The front of a pool robot's upper body links the carrying handle to the hull and holds the mode window. Datum: floor z = 0, front axle over y = 0, nose toward -y.

- Hull: posts for 3.5 mm screws at (±86, -13), tops at z = 150, and a 3 mm locating lip along the lower edge. The hull's edge lies on the plane z = 137 - 0.08y, and the shell stays 0.3 mm above it.
- Side shells: they meet this shell at y = 50.
- Handle: stands on the plane z = 174.5 - 0.4y. Its screw bosses end at z = 206 at (±134, 10), and the screws come from below.
- Deck: front screws at (±103, -6.5), seats at z = 190.
- Window: 155 mm wide at the top, 134 mm at the bottom and 16 mm high, centred at (0, -31, 169.5), tilted 18° upward. It goes in from behind.
- Lifted full of water, the robot pulls 160 N forward on the handle, at z = 215.
- Sun, chlorine. 30,000 a year.

The pull has to get from the handle to two hull posts, 80 N each across their tops. It acts 65 mm above them, so it also tips the shell forward, by 160 × 65 = 10,400 N mm, or 5,200 on each post. The posts' 9 mm tops, free for 10 mm above the hull's webs, first bend until the 0.3 mm gap at the front closes. With 2,200 MPa and 320 mm⁴ that takes 2,200 × 320 / 10 × 0.3 / 29 = 730 N mm each, and 730 / 4.5 = 162 N in each screw. The shell's front edge then bears on the hull, 29 mm ahead of the screws, and each holds the shell down with (5,200 - 730) / 29 = 154 N more, 316 N in all. A 13 mm screw has some 9 mm of thread in its post: 316 / (π × 3.5 × 9) = 3.2 MPa, which the plastic carries easily. So the shell has a deep screw well over each post, with a 2.5 mm floor, and a 1.8 mm web ties the well to the front wall. The web keeps the well from rocking on its screw.

Two hollow towers rise to the handle's bosses, open below for the screwdriver. Two solid ones take the deck's screws. The top edge is cut on the handle's slanted plane, so the handle stands firmly on it at both sides.

The wall is 2.2 mm of ASA, for sun and chlorine. At the front, the room for the hull's lip thins it to about 1.3 mm. Round the window it is set back by 1.2 mm.

The mould opens upward, along the wells and towers. Only the window faces forward. A slide forms most of it, and the opening's ends flare outward so that the slide can leave straight ahead.

The part in build123d (millimetres):

```python
"""Front shell."""

import functools
import math
from build123d import *

WALL = 2.5  # chassis, housings
SKIN = 2.2  # shells and covers
RIB = 1.6
SEAM = 0.3  # between two shells
DRAFT = 1
SIDES = (1, -1)
UP = (0, 0, 1)
DOWN = (0, 0, -1)
PILOT, CLEAR, BOSS, WELL = 2.8, 3.8, 7.6, 8
PIN_DRAFT = 0.55
WAIST = [(0, -43), (60, -41), (112, -31), (148, -6), (166, 32), (171, 86), (170, 150), (164, 214), (145, 262), (106, 290), (55, 302), (0, 305)]
SHOULDER = [(0, -54), (62, -51), (113, -38), (146, -11), (160, 30), (163, 86), (161, 150), (154, 213), (137, 255), (102, 281), (54, 292), (0, 295)]
BROW = [(0, -24), (58, -22), (110, -15), (144, 4), (161, 37), (165, 86), *SHOULDER[6:]]  # top of the front shell
WAIST_LEVEL = (137, -0.08)
CHIN_LEVEL = (174.5, -0.4)
BROW_Z = 200
LIP_H = 3
JOINT_Y = 50
FRONT_POST, FRONT_POST_Z, POST_D = (86, -13), 150, 9
WELL_WEB = 1.8
LEDGE_Y = 19
HANDLE_SCREW = (134, 10)
HANDLE_SCREW_Z = 206
RECESS, RECESS_DEEP = [(-101, 200), (-76, 151), (76, 151), (101, 200)], 1.2
WINDOW = [(-77.5, 177.5), (-67, 161.5), (67, 161.5), (77.5, 177.5)]
WINDOW_PLANE = Plane((0, -31, 169.5), (1, 0, 0), (0, -0.953, 0.303))  # its z is the way the window looks
DECK_SCREWS = [(103, -6.5, 190), (108, 67, 215)]  # and the height of each seat


def peg(at, d, length, way=UP, draft=DRAFT):
    """A boss, pin or hole of diameter d at its root; it narrows by the draft (or widens, if that is negative)."""
    plane = Plane(at, z_dir=way)
    if not draft:
        return Solid.make_cylinder(d / 2, length, plane)
    return Solid.make_cone(d / 2, d / 2 - length * math.tan(math.radians(draft)), length, plane)


def outline(points, radius=0.0):
    with BuildSketch() as sketch:
        Polygon(*points, align=None)
        if radius:
            fillet(sketch.vertices(), radius)
    return sketch.sketch


def panel(width, height, radius=0.0, at=(0, 0)):
    return outline([(at[0] + i * width / 2, at[1] + j * height / 2) for i, j in ((-1, -1), (1, -1), (1, 1), (-1, 1))], radius)


def prism(sketch, length, plane=Plane.XY, draft=0.0):
    """The sketch drawn along the plane's z (against it, if length is negative), narrowing by the draft."""
    with BuildPart() as part:
        extrude(plane * sketch, amount=length, taper=draft)
    return part.part


def taper(low, high):
    """A straight loft between two polygons in space: ribs, lugs and drafted walls."""
    return Solid.make_loft([Wire.make_polygon(low), Wire.make_polygon(high)], ruled=True)


def rib(a, b, z0, z1, thick=RIB, draft=0.6):
    """An upright rib from a to b, rooted at z0 and thinner at z1."""
    a, b = Vector(a), Vector(b)
    along = (b - a).normalized()
    across = along.cross(Vector(UP))
    lean = abs(z1 - z0) * math.tan(math.radians(draft))
    return taper(*([(a + along * i if end else b - along * i) + across * (side * (thick / 2 - i)) + Vector(0, 0, z) for end, side in ((1, 1), (1, -1), (0, -1), (0, 1))]
                   for z, i in ((z0, 0), (z1, lean))))


def mirrored(spots):
    return [(side * x, *rest) for x, *rest in spots for side in SIDES]


def grown(points, by):
    """A convex polygon, counter-clockwise, with every side moved outward."""
    corners = [Vector(p) for p in points]
    normals = [(b - a).normalized().cross(Vector(UP)) for a, b in zip(corners, corners[1:] + corners[:1])]
    moved = [p + (m + n) * (by / (1 + m.dot(n))) for p, m, n in zip(corners, normals[-1:] + normals, normals)]
    return [(p.X, p.Y) for p in moved]


def height(level, y):
    return level[0] + level[1] * y


def level_plane(level, lift=0.0):
    return Plane((0, 0, level[0] + lift), (1, 0, 0), (0, -level[1], 1))


def inset(plan, by):
    """The plan moved inward, by one size or by one for each point."""
    around = [Vector(-plan[1][0], plan[1][1]), *map(Vector, plan), Vector(-plan[-2][0], plan[-2][1])]
    depths = by if isinstance(by, list) else [by] * len(plan)
    moved = [p - (b - a).normalized().cross(Vector(UP)) * d for a, p, b, d in zip(around, around[1:], around[2:], depths)]
    return [(p.X, p.Y) for p in moved]


def ring(plan, level, by=0.0, lift=0.0):
    half = [(x, y, height(level, y) + lift) for x, y in inset(plan, by)]
    left = Edge.make_spline(half, [(half[1][0], 0, 0), (-half[-2][0], 0, 0)], parameters=list(range(len(half))), scale=False)
    return Wire([left, left.mirror(Plane.YZ)])


@functools.cache
def brow(by=0.0):
    return Solid.make_loft([ring(WAIST, WAIST_LEVEL, by, SEAM - bool(by)), ring(BROW, (BROW_Z, 0), by, -bool(by))], ruled=True)


def post(x, y, z0, z1, d=POST_D):
    """A tapered post with its top of diameter d at z1."""
    return peg((x, y, z1), d, z1 - z0, DOWN, -1.6)


def window_opening():
    """Its ends flare outward, so that a slide can leave it straight ahead."""
    shapes = [Pos(0, 0, z) * outline([(x + math.copysign(0.23, x) * (z + 6.2), h - WINDOW_PLANE.origin.Z) for x, h in grown(WINDOW, 0.1 + z / 100)], 2.5) for z in (-9, 9)]
    return Solid.make_loft([shape.face().outer_wire() for shape in shapes], ruled=True)


def recess_prism(by=0.0):
    return prism(outline(grown(RECESS, by), 10), 50, Plane.XZ.offset(5))


def rear_cut():
    """All that lies behind the joint between the front and the side shells."""
    return prism(panel(400, 400, 0, (0, JOINT_Y + 200)), 160, Plane.XY.offset(105), -0.6)


def cup(x, y, floor, mouth, by=0.0):
    """The well that leads a screw to its seat at the floor, or (by) the wall round it."""
    way = 1 if mouth > floor else -1
    return peg((x, y, floor - way * by), WELL + 2 * min(by, 2), abs(mouth - floor) + by, (0, 0, way), -DRAFT)


def lip_room(by=0.0):
    """What the chassis's lip needs inside the front shell."""
    return Solid.make_loft([ring(WAIST, WAIST_LEVEL, SKIN - 0.25 - by, -1), ring(WAIST, WAIST_LEVEL, SKIN + 0.1 - by, LIP_H + 0.4 + by)], ruled=True)


with BuildPart() as room:
    add([brow(SKIN), lip_room()])
    add(recess_prism(2) - brow(SKIN + RECESS_DEEP), mode=Mode.SUBTRACT)
    add(prism(panel(400, 100, 0, (0, LEDGE_Y / 0.93 - 50)), 50, level_plane(CHIN_LEVEL, -WALL), 22), mode=Mode.SUBTRACT)  # the ledge under the deck
    add(prism(panel(136, 60, 8, (0, 22)), 50, Plane.XY.offset(150), -DRAFT))
    add([cup(x, y, FRONT_POST_Z + WALL, BROW_Z - 15, WALL) for x, y in mirrored([FRONT_POST])], mode=Mode.SUBTRACT)
    add([rib((x, y), (x, WAIST[0][1]), BROW_Z - 15, FRONT_POST_Z, WELL_WEB) for x, y in mirrored([FRONT_POST])], mode=Mode.SUBTRACT)
with BuildPart() as shell:
    add(brow())
    add(recess_prism() - brow(RECESS_DEEP), mode=Mode.SUBTRACT)
    add(room.part, mode=Mode.SUBTRACT)
    split(bisect_by=level_plane(CHIN_LEVEL), keep=Keep.BOTTOM)
    add(rear_cut(), mode=Mode.SUBTRACT)
    for x, y, seat in mirrored([(*HANDLE_SCREW, HANDLE_SCREW_Z)]):
        add(cup(x, y, seat - WALL, 160, WALL).split(level_plane(CHIN_LEVEL, -1), Keep.TOP))
        add([cup(x, y, seat - WALL, 160), peg((x, y, seat), CLEAR, WALL, DOWN, 0)], mode=Mode.SUBTRACT)
    for x, y, seat in mirrored(DECK_SCREWS[:1]):
        add(post(x, y, 170, seat, BOSS).split(level_plane(CHIN_LEVEL, -1), Keep.TOP))
        add(peg((x, y, seat), PILOT + 0.1, 20, DOWN, PIN_DRAFT), mode=Mode.SUBTRACT)
    for x, y in mirrored([FRONT_POST]):
        add([cup(x, y, FRONT_POST_Z + WALL, BROW_Z), peg((x, y, FRONT_POST_Z), CLEAR, WALL, UP, 0)], mode=Mode.SUBTRACT)
    add(WINDOW_PLANE.location * window_opening(), mode=Mode.SUBTRACT)

result = shell.part
```
